- One of four toothed rings that carry the magnets' flux to the poles in a stepper motor with 1.8° steps.
- Stator: bore 16 mm; pole teeth at 7.2° pitch with grooves 0.56 mm wide. The air gap should be 0.03 to 0.06 mm a side.
- Shaft: 9.45 mm, non-magnetic; the ring is bonded on it.
- Ring magnets, 15 mm outside and 1.5 mm thick, lie flat against one end.
- Room along the axis: 7.7 mm for each ring.
- The four together give 0.13 N m, with flux that changes as the teeth pass the poles.
- Yearly need: 80,000.

A tooth pitch of 7.2° gives 50 teeth, and a quarter of that is the 1.8° step.

Changing flux would heat solid steel, so the ring is a stack of 21 electrical steel sheets, 0.35 mm each and interlocked in the die: 7.35 mm in all. Stamping also suits 80,000 a year.

Grooves are 0.56 mm wide, as on the poles, and 0.38 mm deep. That leaves teeth about 0.44 mm wide at the rim. They must stay wider than the sheet is thick, or the punch would distort them.

The bore is 9.5 mm, which gives the bond 0.05 mm on the shaft. Outside, the finished ring measures 15.92 mm, for a gap of 0.04 mm. Stamping and bonding cannot hold that, so the ring is stamped with stock on its rim and ground on the built rotor, turning on its own journals.

CAD program (build123d, mm):

```python
"""Rotor cup."""

from build123d import *

ROTOR_TEETH = 50
BORE, AIR_GAP = 16, 0.04
GROOVE_W, GROOVE_DEEP = 0.56, 0.38
CUP_L = 7.35
SHAFT_D = 9.5
stock = 0

radius = BORE / 2 - AIR_GAP
with BuildPart() as cup:
    with BuildSketch():
        Circle(radius + stock)
        Circle(SHAFT_D / 2, mode=Mode.SUBTRACT)
        with PolarLocations(radius, ROTOR_TEETH):
            SlotOverall(2 * GROOVE_DEEP, GROOVE_W, mode=Mode.SUBTRACT)
    extrude(amount=CUP_L)

result = cup.part
```
